- Guides a fan's rotor in two ball bearings. The drive torque doesn't pass through it. Datum: the rear bearing's rear face, z = 0, z forward.
- Bearings: 8 mm bore, 7 mm wide, at z = 0 to 7 and 62.7 to 69.7. The shaft must slide through both, also for service.
- Rotor: a brass bush, 8 mm bore, z = 76.5 to 86.5, pressed on for good, front faces flush.
- Retaining ring: DIN 6799 size 6, 0.7 mm thick, bearing on the datum face. A spring pulls it there with 33 N.
- Rear cap: its inside is 4.3 mm behind the datum.
- Rotor weight: 15 N at most, centred about 30 mm behind the bush.
- 2,550 rpm, 30,000 hours.

Two fits on one nominal diameter decide this shaft. It is 7.99 mm where it slides in the bearings and 8.03 mm over the last 10 mm, where the bush is pressed on. The thick end goes in last, so it never has to pass a bearing.

It is C45 bar, turned, induction-hardened and ground, since the inner rings may creep on a sliding fit and would wear soft steel. Strength isn't critical: 15 N x 30 mm on 8 mm gives 450 / 50 = 9 MPa.

The ring's groove is 6 mm across and 0.75 mm wide, with its front wall at the datum, so the ring bears on the bearing. The pull of 33 N puts about 1 MPa on that neck. Behind the groove 1.95 mm of shaft remains as a shoulder, and the end stays 1.6 mm clear of the cap. Total length is 89.2 mm. Both ends are chamfered 0.6 mm to enter bearings and bush.

CAD program (CadQuery, mm):

```python
"""Shaft. Slides in both bearings; the front end, a ground pilot with 6 mm of straight knurl behind it, is a press fit in the bush.

The knurl isn't drawn. z = 0 is the shaft's rear end, 2.7 mm behind the datum; z runs forward.
"""

import cadquery as cq

STACK_AT = 35
NOSE = 54
BUSH_L = 10
BUSH_PROUD = 1
SHAFT_D, SHAFT_PLAY, SHAFT_FIT, SHAFT_CHAMFER, SHAFT_TAIL, CENTRE_MARK = 8, 0.01, 0.03, 0.6, 2.7, 0.6
CLIP_GROOVE_D = 6
CLIP_GROOVE_W = 0.75
HUB_AT = 3.5
BUSH_AT = NOSE + BUSH_PROUD - BUSH_L
SHAFT_AT = HUB_AT - SHAFT_TAIL
SHAFT_L = STACK_AT + BUSH_AT + BUSH_L - SHAFT_AT
GROOVE_AT = HUB_AT - CLIP_GROOVE_W - SHAFT_AT


def ring(outside, bore, height):
    """A plain ring that stands on z = 0."""
    return cq.Workplane("XY").circle(outside / 2).circle(bore / 2).extrude(height)


centre_mark = cq.Workplane(
    obj=cq.Solid.makeCone(0, CENTRE_MARK, CENTRE_MARK, pnt=cq.Vector(0, 0, SHAFT_L - CENTRE_MARK))
)

shaft = (
    cq.Workplane("XY")
    .circle((SHAFT_D - SHAFT_PLAY) / 2)
    .extrude(SHAFT_L - BUSH_L)
    .faces(">Z")
    .workplane()
    .circle((SHAFT_D + SHAFT_FIT) / 2)
    .extrude(BUSH_L)
    .faces("<Z or >Z")
    .edges()
    .chamfer(SHAFT_CHAMFER)
    .cut(ring(SHAFT_D + 1, CLIP_GROOVE_D, CLIP_GROOVE_W).translate((0, 0, GROOVE_AT)))
    .cut(centre_mark)
)

result = shaft
```
